The robot's torch is turned by a gearmotor through one gear pair, and this is the small gear. Measure from the shoulder on the motor's shaft, toward its end.

The shaft is 13 across, with a 5 mm key, and ends at 13, with an M4 thread in its face. The wheel has module 1, 100 teeth and a 20° pressure angle, 75 to the side. It is in two halves: a fixed one from 4.5 to 12 and a sprung one from 0.1 to 4.5, which takes up the play with 5.3 N m at the wheel. The wheel's flanks stay as hardened. The housing leaves a bore of 56.

At peak the shaft gives 18 N m. It turns at 200 rpm at most, in grease, and reverses constantly. Yearly need: 400.

With a centre distance of 75 and a 100-tooth wheel, this gear has 50 teeth and is 52 over the tips, 2 clear of the housing.

All the drive goes through the fixed half, 7.5 wide. The force is 18 / 0.025 = 720 N, plus 5.3 / 0.05 = 106 N from the sprung half. At the tooth root that makes 826 / (7.5 × 0.41) = 270 MPa, reversing. I therefore take 16MnCr5, hobbed and case-hardened. Bore and faces are ground afterwards; the teeth are cut 0.05 thin for what the quench moves.

It is 14 wide, so it covers both halves of the wheel and stands 1 beyond the shaft's end. A washer and the M4 screw can then clamp it against the shoulder.

The broached keyway is 2.3 deep, and the key fills 2.1 of that. Peak torque presses on it with 18,000 / 6.5 / (11 × 2.1) = 120 MPa. Retaining compound takes out the key's play, which the reversing would otherwise enlarge.

The part in CadQuery (millimetres):

```python
"""J6 pinion."""

import math
import cadquery as cq

MODULE, TEETH, WIDTH, BORE = 1, 50, 14, 13
BACKLASH = 0.05  # on each gear. The flanks stay as hardened, so a pair has play for what the quench moves them
KEYWAY = (5, 2.3)  # DIN 6885: width, depth in the hub
BORE_CHAMFER = 0.3


def polar(r, angle):
    return (r * math.cos(math.radians(angle)), r * math.sin(math.radians(angle)))


def teeth(m, count, width):
    """The involute teeth of a gear, the first on X."""
    pressure = math.radians(20)
    pitch = m * count / 2
    base, root, tip = pitch * math.cos(pressure), pitch - 1.25 * m, pitch + m

    def half(r):
        rolled = math.acos(min(base / r, 1))
        return math.degrees((math.pi * m / 2 - BACKLASH) / (2 * pitch) + math.tan(pressure) - pressure - math.tan(rolled) + rolled)

    foot = max(base, root + 0.25 * m)
    flank = [(r, half(r)) for r in (foot, pitch, tip)]
    toe = half(foot) + math.degrees(0.2 * m / root)
    outline = cq.Workplane("XY").moveTo(*polar(root, -toe))
    for k in range(count):
        a = 360 * k / count
        rising, falling = [polar(r, a - h) for r, h in flank], [polar(r, a + h) for r, h in flank[::-1]]
        if k:
            outline = outline.lineTo(*polar(root, a - toe))
        outline = (
            outline.lineTo(*rising[0])
            .threePointArc(rising[1], rising[2])
            .threePointArc(polar(tip, a), falling[0])
            .threePointArc(falling[1], falling[2])
            .lineTo(*polar(root, a + toe))
        )
    return outline.close().extrude(width)


bore = (
    cq.Workplane("XZ")
    .polyline([
        (0, 0),
        (BORE / 2 + BORE_CHAMFER, 0),
        (BORE / 2, BORE_CHAMFER),
        (BORE / 2, WIDTH - BORE_CHAMFER),
        (BORE / 2 + BORE_CHAMFER, WIDTH),
        (0, WIDTH),
    ])
    .close()
    .revolve(360, (0, 0, 0), (0, 1, 0))
)

key_width, key_depth = KEYWAY
keyway = cq.Workplane("XY").box(BORE / 2 + key_depth, key_width, WIDTH, centered=(False, True, False))

result = teeth(MODULE, TEETH, WIDTH).cut(bore).cut(keyway)
```
